This part closes the underside of a splash-proof servo and lets its lead out. Z is from the bottom of the case, X from its middle.

- Meets a metal sleeve at Z 6.5: outside 40 × 20 mm, R1; inside 17 mm wide from X −18.5 to 6.5, less a screw port in each corner of the −X end, open to the inside, whose walls reach 4.7 mm in from the outside. Beyond X 6.5 it closes round the motor in a 16.3 mm bore. A 0.6 mm cord seals the joint.
- Motor at X 10, 16 mm diameter, back face at Z 3.3, with a 5 × 1 mm bearing boss and tags at Y ±5.5 down to Z 1.7. It must stay put in a 1 m drop.
- Circuit board, 16.4 mm wide, underside Z 7.5, from X −18.2 to 1.6: must not slip down.
- Four 2 mm screws, their shanks plain under the head, on 34.8 × 14.8 mm, heads 4.4 × 0.7 mm, each with a 2 × 0.6 mm O-ring. Nothing may stand below Z 0.
- Lead leaves at the −X end, Z 3, in a rubber grommet with a neck 6.1 × 2.6 × 2.15 mm.
- 100,000 needed yearly.

A tray with seats on several levels is a moulding. PA6-GF30 stands the pressure under the screw heads. The tool parts under the rim band, 2 mm from the seal face, and one slide forms the lead's window.

The window is 5.8 × 2.3 mm, so the grommet's neck is squeezed 0.15 mm all round. The wall there is about 2.1 mm thick to match the neck.

Corner notches 0.7 mm deep sink the screw heads flush. Under each head a 2.95 mm gland presses the O-ring onto the shank by 21%, whatever the screw's tension. The head bears on the plastic round the gland, about 7.7 mm².

A ring rises to Z 3.1, 0.2 mm short of the motor, so it catches the motor in a drop but never holds the seam open. The locating lip rises to Z 7.4 and backs the board with 0.1 mm of play. The seal groove is 0.43 mm deep.

CAD program (FreeCAD, mm):

```python
"""Bottom cap."""

import math
import FreeCAD as App
import Part
from FreeCAD import Vector

LENGTH = 40
WIDTH = 20
CORNER_R = 1
BAND_Z = 4.5
SLEEVE_Z = 6.5
WALL = 1.2
DRAFT = 1
CORE_DRAFT = 0.6
LEAD_IN = 0.3
ROOM_L, ROOM_W = LENGTH - 2 * WALL, WIDTH - 2 * WALL
TOP_PLAY = 0.1
SLEEVE_PLAY = 0.3
SLEEVE_WALL = 1.5
CHEEK_X = 6.5
BORE_L, BORE_W = LENGTH - 2 * SLEEVE_WALL, WIDTH - 2 * SLEEVE_WALL
LIP_L, LIP_W = BORE_L - 1.6, BORE_W - 1.6  # inside the cap's lip
CAP_STEP, CAP_EDGE_R, NOTCH, NOTCH_R, NOTCH_Z = 0.2, 0.4, 5.1, 2.5, 0.7
LEAD_Z = 3
WINDOW_W = 5.8
WINDOW_H = 2.3
WINDOW_R = 0.8
SCREW_L = 34.8
SCREW_W = 14.8
CLEAR_D = 2.2
PORT_R = 2.1
SHELF_R = 3.3
SEAM_GROOVE_W = 0.85
SEAM_GROOVE_H = 0.43
SEAM_L, SEAM_W = ROOM_L - TOP_PLAY, ROOM_W - TOP_PLAY  # the grooves' inner wall
SEAM_R = (SEAM_W - SCREW_W) / 2
SCREW_GLAND_D = 2.95
SCREW_GLAND_H = 0.8
STAGES = [(13, 59, 0.25), (11, 49, 0.3), (9, 36, 0.4), (10, 30, 0.55)]  # pinion, wheel, module
CENTRES = [module * (pinion + wheel) / 2 for pinion, wheel, module in STAGES]
OUTPUT_X = -10
CENTRE_X = OUTPUT_X + CENTRES[3]
MOTOR_X = CENTRE_X + CENTRES[0]
FLOOR_Z = 20.3
BOARD_PLAY, MOTOR_PLAY = 0.1, 0.2  # so that neither board nor motor holds a seam open
MOTOR_D = 16
MOTOR_L = 17
MOTOR_TAIL_D = 5
BOARD_Z = 7.5
SCREWS = [(i * SCREW_L / 2, j * SCREW_W / 2) for i in (-1, 1) for j in (-1, 1)]


def rectangle(length, width, z):
    x, y = length / 2, width / 2
    return Part.makePolygon([Vector(-x, -y, z), Vector(x, -y, z), Vector(x, y, z), Vector(-x, y, z), Vector(-x, -y, z)])


def rounded_rectangle(length, width, radius, z=0):
    x, y = length / 2 - radius, width / 2 - radius
    centres = [Vector(x, y, z), Vector(-x, y, z), Vector(-x, -y, z), Vector(x, -y, z)]
    arcs = [Part.makeCircle(radius, centre, Vector(0, 0, 1), 90 * n, 90 * n + 90) for n, centre in enumerate(centres)]
    edges = []
    for n, arc in enumerate(arcs):
        following = arcs[(n + 1) % 4]
        edges += [arc, Part.makeLine(arc.Vertexes[-1].Point, following.Vertexes[0].Point)]
    return Part.Wire(edges)


def prism(wire, height):
    return Part.Face(wire).extrude(Vector(0, 0, height))


def at_corners(solid):
    """A copy of the solid at each corner of the case."""
    return Part.makeCompound([solid.translated(Vector(i * LENGTH / 2, j * WIDTH / 2, 0))
                              for i in (-1, 1) for j in (-1, 1)])


def corner_outline(reach, z, radius=None):
    """Outline of a corner block of the case, reaching so far past its screw."""
    side = LENGTH - SCREW_L + 2 * reach
    return rounded_rectangle(side, side, radius or reach, z)


def seam_groove(z):
    outer = rounded_rectangle(SEAM_L + 2 * SEAM_GROOVE_W, SEAM_W + 2 * SEAM_GROOVE_W, SEAM_R + SEAM_GROOVE_W, z)
    inner = rounded_rectangle(SEAM_L, SEAM_W, SEAM_R, z)
    return prism(outer, -SEAM_GROOVE_H).cut(prism(inner, -SEAM_GROOVE_H))


def sleeve_spigot(height):
    """What enters the sleeve beside the motor, up to where the sleeve closes round it."""
    length, width = BORE_L - SLEEVE_PLAY, BORE_W - SLEEVE_PLAY
    spigot = Part.makeBox(length / 2 + CHEEK_X - SLEEVE_PLAY / 2, width, height,
                          Vector(-length / 2, -width / 2, SLEEVE_Z))
    block = prism(corner_outline(PORT_R + SLEEVE_PLAY / 2, SLEEVE_Z, 0.6), height)
    return spigot.cut(at_corners(block)).Solids[0]


def turned(points, x=0, y=0):
    """A solid of revolution about the upright through (x, y), from (diameter, z) pairs."""
    outline = [(0, points[0][1]), *points, (0, points[-1][1]), (0, points[0][1])]
    profile = Part.Face(Part.makePolygon([Vector(x + d / 2, y, z) for d, z in outline]))
    return profile.revolve(Vector(x, y, 0), Vector(0, 0, 1), 360)


def socket(d, mouth_z, end_z, x=0, y=0, lead=LEAD_IN):
    """A hole with a lead-in at its mouth."""
    return turned([(d + 2 * lead, mouth_z), (d, mouth_z + math.copysign(lead, end_z - mouth_z)), (d, end_z)], x, y)


def cap_room(floor_z, mouth_z):
    # inside of the cap, widened round the motor and drafted towards its floor
    height = mouth_z - floor_z
    less = height * math.tan(math.radians(CORE_DRAFT))
    room = Part.makeLoft([rectangle(LIP_L - 2 * less, LIP_W - 2 * less, floor_z),
                          rectangle(LIP_L, LIP_W, mouth_z)], True, True)
    block = Part.makeLoft([corner_outline(PORT_R - 0.1 + less, floor_z),
                           corner_outline(PORT_R - 0.1, mouth_z)], True, True)
    motor_r = MOTOR_D / 2 + MOTOR_PLAY + 0.05
    motor = Part.makeCone(motor_r - less, motor_r, height, Vector(MOTOR_X, 0, floor_z))
    # the cone's seam lies inside the room
    motor = motor.rotated(Vector(MOTOR_X, 0, 0), Vector(0, 0, 1), 180)
    return room.cut(at_corners(block)).fuse(motor).removeSplitter()


def window():
    # the opening in the cap's end wall that grips the grommet
    opening = prism(rounded_rectangle(WINDOW_W, WINDOW_H, WINDOW_R), (LENGTH - LIP_L) / 2 + 1.5)
    # width along y, height along z, depth along x
    opening.Placement = App.Placement(Vector(-LENGTH / 2 - 1, 0, LEAD_Z), App.Rotation(Vector(1, 1, 1), 120))
    return opening


tail_z, gland_z, lip_z = FLOOR_Z - MOTOR_L - MOTOR_PLAY, NOTCH_Z + SCREW_GLAND_H, BOARD_Z - BOARD_PLAY

# drafted tray with a notch at each corner, under a rim band
tray_l, tray_w = LENGTH - 2 * CAP_STEP, WIDTH - 2 * CAP_STEP
less = BAND_Z * math.tan(math.radians(DRAFT))
cap = Part.makeLoft([rounded_rectangle(tray_l - 2 * less, tray_w - 2 * less, CORNER_R - less, 0),
                     rounded_rectangle(tray_l, tray_w, CORNER_R, BAND_Z)], True, True)
cap = cap.makeFillet(CAP_EDGE_R, [e for e in cap.Edges if e.CenterOfMass.z < 0.01])
outlines = []
for z, less in ((0, 0), (NOTCH_Z, NOTCH_Z * math.tan(math.radians(10)))):
    outlines.append(rounded_rectangle(2 * (NOTCH - less), 2 * (NOTCH - less), NOTCH_R - less, z))
notch = Part.makeLoft(outlines, True, True)
cap = cap.cut(at_corners(notch))
cap = cap.fuse(prism(rounded_rectangle(LENGTH, WIDTH, CORNER_R, BAND_Z), SLEEVE_Z - BAND_Z)).removeSplitter()

# pilot lip, which keeps the board from slipping down, and ring groove
lip = sleeve_spigot(lip_z - SLEEVE_Z)
lip = lip.makeChamfer(LEAD_IN, [e for e in lip.Edges if e.CenterOfMass.z > lip_z - 0.01])
cap = cap.fuse(lip).removeSplitter()
cap = cap.cut(seam_groove(SLEEVE_Z))

# room, with a shelf over each notch
cap = cap.cut(cap_room(WALL, lip_z))
shelves = at_corners(prism(corner_outline(SHELF_R, WALL), NOTCH_Z))
shelves = shelves.common(Part.makeBox(ROOM_L, ROOM_W, NOTCH_Z, Vector(-ROOM_L / 2, -ROOM_W / 2, WALL)))
cap = cap.fuse(shelves).removeSplitter()

# ring that backs the motor
cap = cap.fuse(turned([(MOTOR_TAIL_D + 3, WALL), (MOTOR_TAIL_D + 2.8, tail_z)], MOTOR_X)).removeSplitter()
cap = cap.cut(socket(MOTOR_TAIL_D + 0.9, tail_z, WALL, MOTOR_X, lead=0.2))

# the grommet's window
cap = cap.cut(window())

# screw holes, each with a ring gland in the floor of the notch, on which the head bears
for x, y in SCREWS:
    cap = cap.cut(turned([(SCREW_GLAND_D + 0.15, NOTCH_Z), (SCREW_GLAND_D, NOTCH_Z + 0.15), (SCREW_GLAND_D, gland_z),
                          (CLEAR_D + 0.05, gland_z), (CLEAR_D, BAND_Z), (CLEAR_D, SLEEVE_Z)], x, y))

result = cap.removeSplitter()
Part.show(result)
```
